This arm carries a rover's right-hand scoop. Datum: pivot axis at the arm's inner face; u forward, v up, w outward, mm.
- Pivot: a shaft end 9.98 across and 17.5 long, with a shoulder at w 0, a flat facing down at w 9 and an M4 thread in its tip.
- Scoop carrier: a plate 6 thick, its outer face at w 11.2, with M4 threads at u 155 and 175, v 0. It begins at u 149.3.
- Tilt cylinder: tail pin 5 across at u 78, v 18. Its eye fills w 5 to 12, and it pushes 80 N.
- The cylinder's body sweeps down to v 11 ahead of the pin.
- At worst a stone pushes the scoop's inboard corner with 69 N, 76 inboard of the inner face.
- Low mass matters; sand is about. One a year.

The scoop's offset bends the arm sideways, so it needs depth across as well as height. It is milled from 6061, 18 mm wide and 20 mm high, which stays 1 mm under the cylinder's sweep.

A pocket 13 mm deep from the outer face leaves a 5 mm web and 2.5 mm flanges. The pivot end stays solid, 24 mm high, round a 10 mm bore. A set screw from below meets the shaft's flat. The arm ends at u -14, which leaves 9 mm of metal behind the bore. Nothing is fastened further back, and a solid tail to u -36 would add 21 g to the arm's 101 g.

In front, an 11.2 mm rebate takes the carrier, and a shallow recess outside sinks the screw heads. That leaves a 4.3 mm web, the weakest place: 69 N × 90 mm on 56 mm³ is about 111 MPa, under half of the 240 MPa at which 6061-T6 yields.

The tail pin sits in a lug 5.5 mm thick at the outer face, which leaves the eye its room. The 80 N push bends the lug to about 7 MPa. The eye's middle lies 6.75 mm inboard of the lug's, so the push also twists the lug with 540 N mm, about 7 MPa in shear. Both are small.

The part in CadQuery (millimetres):

```python
"""Right arm. z runs outward from the inner face."""

import cadquery as cq

CLEAR = {2: 2.4, 3: 3.4, 4: 4.5, 5: 5.5}  # ISO 273 medium
ARM_W = 18
ARM_H = 20
ARM_L = 184
ARM_HEAD = 12
POCKET_H, POCKET_FROM, POCKET_TO, POCKET_DEEP, RECESS_TO, RECESS_DEEP, POCKET_R = 15, 14, 145, 13, 180, 2.5, 3.5
TAIL_PIN, TAIL_LUG_R, TAIL_LUG_T = (78, 18), 5, 5.5
REBATE_FROM, REBATE_DEEP, CARRIER_SCREWS = 149, 11.2, (155, 175)
SHAFT_END = 10
PIN_D = 5


def holes(d, points):
    """Round holes of one size."""
    return cq.Workplane("XY").pushPoints(points).circle(d / 2).extrude(ARM_W)


def arm_beam():
    """x runs forward from the pivot, y up."""
    h = ARM_H / 2
    return (
        cq.Workplane("XY")
        .polyline([(-ARM_HEAD - 2, -h), (-ARM_HEAD, -ARM_HEAD), (ARM_HEAD, -ARM_HEAD), (ARM_HEAD + 2, -h), (ARM_L, -h), (ARM_L, h),
                   (ARM_HEAD + 2, h), (ARM_HEAD, ARM_HEAD), (-ARM_HEAD, ARM_HEAD), (-ARM_HEAD - 2, h)])
        .close()
        .extrude(ARM_W)
        .edges("|Z")
        .filter(lambda e: abs(abs(e.Center().x) - ARM_HEAD - 2) < 0.01)
        .fillet(5)
    )


def tail_lug():
    (u, v), h, r, f = TAIL_PIN, ARM_H / 2, TAIL_LUG_R, 5.5
    return (
        cq.Workplane("XY", origin=(0, 0, ARM_W))
        .moveTo(u - 20, h)
        .lineTo(u - r - f, h)
        .tangentArcPoint((u - r, h + f), relative=False)
        .lineTo(u - r, v)
        .threePointArc((u, v + r), (u + r, v))
        .lineTo(u + r, h + f)
        .tangentArcPoint((u + r + f, h), relative=False)
        .lineTo(u + 20, h)
        .lineTo(u + 20, -h)
        .lineTo(u - 20, -h)
        .close()
        .extrude(-TAIL_LUG_T)
    )


def arm_pocket(to, deep):
    return (
        cq.Workplane("XY")
        .box(to - POCKET_FROM, POCKET_H, deep, centered=(False, True, False))
        .edges("|Z")
        .fillet(POCKET_R)
        .translate((POCKET_FROM, 0, ARM_W - deep))
    )


arm = arm_beam().union(tail_lug())
for to, deep in ((RECESS_TO, RECESS_DEEP), (POCKET_TO, POCKET_DEEP)):
    arm = arm.cut(arm_pocket(to, deep))
rebate = (
    cq.Workplane("XY", origin=(REBATE_FROM, 0, 0))
    .box(ARM_L, 2 * ARM_H, REBATE_DEEP, centered=(False, True, False))
)
arm = (
    arm.cut(rebate)
    .faces("<Z")
    .workplane(origin=(0, 0, 0))
    .cskHole(SHAFT_END, SHAFT_END + 1, 90)
)
arm = arm.cut(holes(CLEAR[4], [(u, 0) for u in CARRIER_SCREWS]))
arm = arm.cut(holes(PIN_D, [TAIL_PIN]))
arm = arm.cut(cq.Workplane("XZ").center(0, ARM_W / 2).circle(4 / 2).extrude(ARM_HEAD))  # set screw from below

result = arm
```
